The moving end of a laser measuring system: a body that carries three cube-corner prisms on a machine slide. Datum is the middle of the face that looks at the laser, mm.

The prisms are 10 in diameter and 7.5 from face to tip, on axes at (6, -6), (-6, -6) and (6, 6). The beams are 2.6 wide and must get in and out with the body up to 10 degrees askew. The glass must be protected on all sides and fitted from behind.

A cover 30 x 30 x 2 with 4 mm corners closes the back flush, with M2 screws on a 23 x 23 square. The slide's holder has four M3 threads at (±18, 0) and (0, ±18) behind the body, and the cap screws are put in from the front. The body may be 50 x 50 x 25 at most. Clean room, 15 to 30 °C, 150 a year.

Ten degrees of tilt decides the depth of the glass. With the prism 3 mm behind the face, a beam aimed at its tip crosses the face 0.5 + 0.9 = 1.4 mm off centre. A 6.5 mm opening then leaves 1.85 mm for a beam of 1.3 mm radius.

The prisms drop from the back into 10.1 mm bores and bond against the ledge round each opening. The bores stand 12 mm apart, so 1.9 mm of wall remains between them.

I mill the body from 6061-T6 with all pockets from one zero, and anodise it. It is 45 x 45 x 20 mm with 11 mm corners. The back has a 2 mm recess with 0.4 mm of play round the cover, and M2 threads 6 mm deep.

The M3 heads sit 12 mm below the front face, leaving 8 mm of metal under them.

The model, in build123d:

```python
"""Reflector body. The face that looks at the laser is z = 0."""

from build123d import *

EDGE = 0.5
BOND = 0.05  # glue line all round each prism
CLEAR = {2: 2.4, 3: 3.4, 4: 4.5, 6: 6.6}
COUNTERBORE = {3: 6, 4: 7.5}
TAPPED = {2: 6, 3: 8, 4: 10}  # depth of blind tapped holes
SPACING = 12
BEAMS = [(-SPACING / 2, -SPACING / 2), (SPACING / 2, -SPACING / 2), (-SPACING / 2, SPACING / 2)]
OUTPUTS = [(-y, z) for y, z in BEAMS]
TARGET, TARGET_T, TARGET_R, TARGET_OPENING = 45, 20, 11, 6.5
TARGET_HOLES = [(18 * x, 18 * y) for x, y in ((1, 0), (0, 1), (-1, 0), (0, -1))]  # for M3 cap screws
TARGET_SINK = 12
CORNER_D = 10
CORNER_SEAT = 3
COVER, COVER_T, COVER_R, COVER_PITCH, COVER_PLAY = 30, 2, 4, 23, 0.4


def level(points, z):
    return [(x, y, z) for x, y in points]


def facing(way, points):
    """Places at the points, with their z along the way."""
    return [Plane(point, z_dir=way).location for point in points]


def grid(length, width):
    return [(x * length / 2, y * width / 2) for x, y in ((-1, -1), (1, -1), (1, 1), (-1, 1))]


def rims(part):
    edges = part.edges().group_by(Axis.Z)
    return edges[0] + edges[-1]


with BuildPart() as body:
    with BuildSketch():
        RectangleRounded(TARGET, TARGET, TARGET_R)
    extrude(amount=-TARGET_T)
    chamfer(rims(body), EDGE)
    with BuildSketch(Plane.XY.offset(-TARGET_T)):
        RectangleRounded(COVER + 2 * COVER_PLAY, COVER + 2 * COVER_PLAY, COVER_R + COVER_PLAY)
    extrude(amount=COVER_T, mode=Mode.SUBTRACT)
    with Locations(TARGET_HOLES):
        CounterBoreHole(CLEAR[3] / 2, COUNTERBORE[3] / 2, TARGET_SINK)
    with Locations(facing((0, 0, -1), level(OUTPUTS, -TARGET_T))):
        CounterBoreHole(TARGET_OPENING / 2, CORNER_D / 2 + BOND, TARGET_T - CORNER_SEAT)
    chamfer(body.edges(Select.LAST).group_by(Axis.Z)[0], EDGE)
    with Locations(facing((0, 0, -1), level(grid(COVER_PITCH, COVER_PITCH), COVER_T - TARGET_T))):
        Hole(2 / 2, TAPPED[2])

result = body.part
```
